Distance piece between a robot's tool flange and a gripper arm, round a vacuum ejector.

- Datum: the flange's face, on its axis; z up.
- Flange: ISO 9409-1-50-4-M6, so Ø63, Ø31.5 pilot, four M6 on Ø50 at 45°, Ø6 pin at 0° standing out 7. In its middle is an air coupling with a hexagon 19.6 across corners, from z 1 up.
- Gripper arm: its face is at z −62, with two Ø6 dowels at 90° and 270° on Ø50, 7 high. The M6 screws come through it from below.
- Ejector: stands on the gripper arm, Ø22 x 44, with a Ø6 stem up into the coupling. It blows out sideways at z −31.
- Load: 19 Nm, doubled for acceleration.
- 100 a year, visible.

The ejector stands between the two faces, so the adapter is a tube round it. It is turned from 6061, Ø63 outside and Ø38 inside, which leaves 8 mm of air round the ejector.

The 12.5 mm wall takes the four long screw holes of Ø6.6, with 2.7 mm inside them and 3.2 outside. The screws clamp gripper arm and adapter to the flange in one go.

At the top, a spigot of Ø31.46 and 4 high centres the part in the flange. Its bore is 22, so it passes over the coupling's hexagon. Holes of Ø6.1 take the flange's pin and the gripper arm's two dowels.

Four Ø18 windows at mid-height let the exhaust out. They lie between the screws, where the wall is free. Through the windows the section still sees only about 4 MPa at 38 Nm. The part is tumbled and anodised.

The part in FreeCAD (millimetres):

```python
"""Tool adapter."""

import math
import FreeCAD as App
import Part
from FreeCAD import Vector

ISO_D = 63
ISO_CIRCLE = 50
ISO_PILOT = 31.5
ADAPTER_H = 62
ADAPTER_BORE = 22
ADAPTER_WINDOW = 18
ADAPTER_HOLLOW = 38
UP, DOWN = Vector(0, 0, 1), Vector(0, 0, -1)
CLEAR = {2: 2.4, 3: 3.4, 4: 4.5, 5: 5.5, 6: 6.6, 8: 9, 10: 11, 12: 13.5, 16: 17.5, 20: 22}
SLIP = 0.04


def polar(r, degrees, z=0):
    return Vector(r * math.cos(math.radians(degrees)), r * math.sin(math.radians(degrees)), z)


def circle_of(count, d, z=0, start=0):
    return [polar(d / 2, start + k * 360 / count, z) for k in range(count)]


def chamfered(rows):
    """Rows of (diameter, z) or (diameter, z, chamfer) as plain corners."""
    points = [Vector(row[0] / 2, 0, row[1]) for row in rows]
    corners = []
    for k, row in enumerate(rows):
        here = points[k]
        if len(row) > 2:
            for n in (points[k - 1], points[(k + 1) % len(rows)]):
                corners.append(here + (n - here).normalize() * row[2])
        else:
            corners.append(here)
    return corners


def turned(rows):
    """Feature: a body of revolution about z."""
    corners = chamfered(rows)
    section = Part.Face(Part.makePolygon(corners + [corners[0]]))
    return section.revolve(Vector(0, 0, 0), UP, 360)


def bore(at, along, d, depth, through=True):
    axis = Vector(along).normalize()
    length = 0.5 + depth + (0.5 if through else 0)
    return Part.makeCylinder(d / 2, length, at - axis * 0.5, axis)


ISO_SCREWS, ISO_PIN = circle_of(4, ISO_CIRCLE, start=45), polar(ISO_CIRCLE / 2, 0)
ADAPTER_PROFILE = [
    (ADAPTER_HOLLOW, -ADAPTER_H, 0.5),
    (ISO_D, -ADAPTER_H, 0.5),
    (ISO_D, 0, 0.5),
    (ISO_PILOT - SLIP, 0),
    (ISO_PILOT - SLIP, 4, 0.5),
    (ADAPTER_BORE, 4, 0.5),
    (ADAPTER_BORE, -3),
    (ADAPTER_HOLLOW, -3),
]
PADDLE_PINS = circle_of(2, ISO_CIRCLE, -ADAPTER_H, start=90)


def adapter_bores():
    bores = [bore(p, DOWN, CLEAR[6], ADAPTER_H) for p in ISO_SCREWS]
    bores.append(bore(ISO_PIN, DOWN, 6.1, 9, through=False))
    bores += [bore(p, UP, 6.1, 8, through=False) for p in PADDLE_PINS]
    bores += [bore(p, Vector(-p.x, -p.y, 0), ADAPTER_WINDOW, ISO_D / 2 - 5)
              for p in circle_of(4, ISO_D, -ADAPTER_H / 2)]
    return bores


def make_tool_adapter():
    adapter = turned(ADAPTER_PROFILE)
    for cutter in adapter_bores():
        adapter = adapter.cut(cutter)
    return adapter


result = make_tool_adapter()
Part.show(result)
```
